A ski-tow post screws into this part and is taken out again after a day's skiing. Heights are over the boat's floor.

- Floor plate: its raised centre is 5 mm thick, with a flat underside at 8 mm, 41 mm across, and a 35.3 mm hole. This part is joined to it for good.
- Post: a 35 mm shoulder with an M20 × 2.5 stud reaching 22 mm below it. The shoulder must seat.
- Load: 6,500 N upward on the thread.
- Nothing may touch or pierce the floor, and no water may get through to it.
- It stays in the boat, so it may stand 40 mm high at most.
- Salt water.
- Yearly number: 2,000.

The pull is upward, so a 40 mm flange bears under the plate's raised centre and carries it directly. The flange is 7 mm thick and starts 1 mm over the floor. A 35 mm body passes up through the plate's hole and is welded round on top.

The height adds up from the bottom: 1 mm of clearance, a 3 mm closed floor, 4 mm of drill run-out and 26 mm of thread make 34 mm, under the 40 allowed. The 22 mm stud ends 4 mm short of the thread's end, so the post always seats on the face. The blind hole keeps water off the boat's floor. Its bottom must be cut flat, as drawn: an ordinary 17.5 mm drill has a point about 5 mm long, which would break through the 3 mm floor if the full width went 30 mm deep. So that drill stops before its tip is 30 mm down, and an end mill or a flat-bottomed drill finishes the hole.

It is turned from stainless 316 for salt water. The thread is tapped after welding, since the heat could distort it. Around the thread the wall is 7.5 mm. The top edge has a 0.5 mm chamfer.

CAD program (CadQuery, mm):

```python
"""Socket. The floor is z = 0."""

import cadquery as cq

EDGE = 1                                        # chamfer on turned ends
BOSS_H = 8
SOCKET_TOP = 34                                 # its face, on which the post seats
SOCKET_FLANGE, SOCKET_LIFT = 40, 1              # bears under the raised centre, and stays clear of the floor
SOCKET_TAP, SOCKET_DRILL = 26, 30               # blind, so that no water reaches the floor
BASE_THREAD, BASE_PITCH = 20, 2.5               # M20, greased against galling
POST_D = 35

socket = (
    cq.Workplane("XY", origin=(0, 0, SOCKET_LIFT))
    .circle(SOCKET_FLANGE / 2)
    .extrude(BOSS_H - SOCKET_LIFT)
    .faces(">Z")
    .workplane()
    .circle(POST_D / 2)
    .extrude(SOCKET_TOP - BOSS_H)
)
socket = socket.faces("<Z").edges().chamfer(EDGE)
socket = socket.faces(">Z").edges().chamfer(EDGE / 2)
socket = socket.faces(">Z").workplane().hole(BASE_THREAD, SOCKET_TAP)
socket = socket.faces(">Z").workplane().hole(BASE_THREAD - BASE_PITCH, SOCKET_DRILL)

result = socket
```
